Closing the back of an electronics bay, this part lies between side plates 186 mm apart, from the base at 64 mm above the bench to the side plates' top edge at 666.6 mm, covering the end of a roof sheet 2 mm lower, on M3 threads 85 mm either side of the centreline. It carries a snap-in mains inlet made for 1.5 mm sheet (27.5 × 47.5 mm cut-out, 42 mm to one side at 102 mm), a 12 mm socket 46 mm to the other side at the same height, an M4 earth stud, and a clip for the mains leads on an M3 screw at 91 mm, 6 mm to the socket's side, and it must earth the painted side plates through their fixing blocks. A 108 W supply sits behind it at 220 mm, a 2.4 GHz antenna radiates through it at 485 mm, and 200 are needed a year.

The inlet's snaps set the thickness at 1.5 mm. A flat laser-cut sheet of 5052-H32 does the rest, 185.4 × 602 mm with 0.3 mm seams.

It stays unpainted. The sheet must conduct at its eight screws, since the side plates get their earth through it.

Metal would shut in the radio, whose half wave at 2.4 GHz is 62.5 mm. A 100 × 70 mm opening in front of the antenna is wider than that; a plastic window closes it later.

Heat leaves by natural draught. Twenty-four slots around 245 mm let air in near the supply and as many around 580 mm let it out, about 25 cm² each. The slots are only 3 mm high, which keeps fingers out.

The screw holes are 3.9 mm, 0.5 mm over the usual clearance, so that the panel can be centred between its neighbours.

The part in CadQuery (millimetres):

```python
"""Rear panel."""

import math
import cadquery as cq


def both(size):
    return -size, size


def grid(firsts, seconds):
    return [(u, v) for u in firsts for v in seconds]


def row(count, pitch, middle=0):
    return [middle + (k - (count - 1) / 2) * pitch for k in range(count)]


def shifted(points, du=0, dv=0):
    return [(u + du, v + dv) for u, v in points]


def tan(degrees):
    return math.tan(math.radians(degrees))


CLEARANCE = {2.5: 2.9, 3: 3.4, 4: 4.5, 5: 5.5, 6: 6.6}
LEAD_IN = 0.5
SHELL_TOP = 64
HEIGHT = 673
INNER_X = 93
SEAM = 0.3
REAR_Y = 188
LEAN = 4.5
ROOF_FALL = 1.5
CHIN_Y = -78.5
CHIN_Z = 405
BROW_Y = CHIN_Y + (HEIGHT - CHIN_Z) * tan(LEAN)
REAR_TOP = HEIGHT - (REAR_Y - BROW_Y) * tan(ROOF_FALL)
BLOCK_W = 16
BLOCK_LEVELS = (95, 275, 440, 640)
BLOCK_STAGGER = 9
COVER_X = INNER_X - SEAM
GLUE_LINE = 0.1
CONTROLLER_Z = 450
RADIO_AT = (0, 29)
CLIP = dict(bore=6, width=9, tab=11, screw=3)
REAR_T = 1.5
BLOCK_X = INNER_X - BLOCK_W / 2
REAR_SCREWS = [(side * BLOCK_X, z + side * BLOCK_STAGGER) for side in both(1) for z in BLOCK_LEVELS]
INLET_AT = (42, 102)
INLET_CUT = (27.5, 47.5)
CAN_AT = (-46, 102)
CAN_SOCKET_D = 12
EARTH_AT = (10, 122)
PANEL_CLIP_AT = (-6, 80)
WINDOW_W = 100
WINDOW_H = 70
WINDOW_R = 8
WINDOW_Z = CONTROLLER_Z + RADIO_AT[1] + 6
VENT_L, VENT_W = 36, 3
VENTS = grid(row(3, 44), row(8, 9, 245) + row(8, 9, 580))  # well above the supply's terminals


window = (
    cq.Workplane("XZ", origin=(0, 0, WINDOW_Z))
    .rect(WINDOW_W, WINDOW_H)
    .extrude(-REAR_T)
    .edges("|Y")
    .fillet(WINDOW_R)
)

panel = (
    cq.Workplane("XZ")
    .moveTo(0, SHELL_TOP + SEAM)
    .rect(2 * COVER_X, REAR_TOP - SHELL_TOP - 2 * SEAM, centered=(True, False))
    .extrude(-REAR_T)
    .pushPoints(VENTS)
    .slot2D(VENT_L, VENT_W)
    .cutThruAll()
    .pushPoints([INLET_AT])
    .rect(*INLET_CUT)
    .cutThruAll()
    .cut(window)
    .pushPoints(REAR_SCREWS)
    .hole(CLEARANCE[3] + LEAD_IN)
    .pushPoints([CAN_AT])
    .hole(CAN_SOCKET_D + 2 * GLUE_LINE)
    .pushPoints([EARTH_AT])
    .hole(CLEARANCE[4])
    .pushPoints(shifted([PANEL_CLIP_AT], 0, CLIP["tab"]))
    .hole(CLEARANCE[3])
)

result = panel
```
